- The part is an outside leg of a three-leg transformer core. It carries one phase's flux and passes it to a yoke at each end.
- Flux: 1.64 V a turn at 60 Hz, at no more than 1.5 T peak. The whole core should lose about 50 W.
- Yokes: 60 mm high and 76 mm deep, with a window of 180 mm between them. Their sheets end at 45° at the core's outer corners. The joint moves 8 mm along the leg from one pair of sheets to the next.
- Coil: its sleeve has an opening of 62 × 84 mm and slides on from above. Wedges 4 mm thick fill the gap at front and back.
- Clamps press the corners at about 0.5 MPa, front to back.
- Hum at 120 Hz must stay low.
- Needed: 1,000 a year.

The flux limit sets the section. A leg of 60 × 76 mm, 95% iron, runs at 1.64 / (4.44 × 60 × 0.95 × 0.060 × 0.076) = 1.42 T. It leaves 1 mm at each side of the sleeve and 4 mm at front and back for the wedges.

The material is grain-oriented electrical steel in coated 0.3 mm sheets. Thin insulated sheets hold down eddy currents, and the grain runs along the leg with the flux. The strip is sheared, stacked, clamped and varnished.

Each sheet measures 180 mm on the window side and 300 mm outside, with both ends at 45°. The flux then keeps to the grain until it crosses into the yoke, where the grain runs the other way.

Pairs of sheets lie 4 mm up and 4 mm down in turn, drawn as eight packets of 9.5 mm. Each joint is thus bridged by the sheets beside it. With all joints in line, a gap would run through the whole stack. One blank serves every layer.

CAD program (FreeCAD, mm):

```python
"""Outer core leg."""

import FreeCAD as App
import Part
from FreeCAD import Vector

LEG_W = 60
STACK = 76
WINDOW_H = 180
LAP, PACKETS = 8, 8  # the mitres overlap; they change sides every second sheet and are drawn as eight packets
CORE_H = WINDOW_H + 2 * LEG_W


def laminated(sheet):
    """Packets of sheets, pushed to one end and the other in turn; `sheet` gives the corners for a shift."""
    packets = []
    for k in range(PACKETS):
        y = STACK * (0.5 - k / PACKETS)
        points = [Vector(x, y, z) for x, z in sheet((-1) ** k * LAP / 2)]
        face = Part.Face(Part.makePolygon(points + points[:1]))
        packets.append(face.extrude(Vector(0, -STACK / PACKETS, 0)))
    return packets[0].multiFuse(packets[1:]).removeSplitter()


side = LEG_W / 2

result = laminated(lambda s: [(-side, s - CORE_H / 2), (side, s - WINDOW_H / 2), (side, s + WINDOW_H / 2), (-side, s + CORE_H / 2)])
Part.show(result)
```
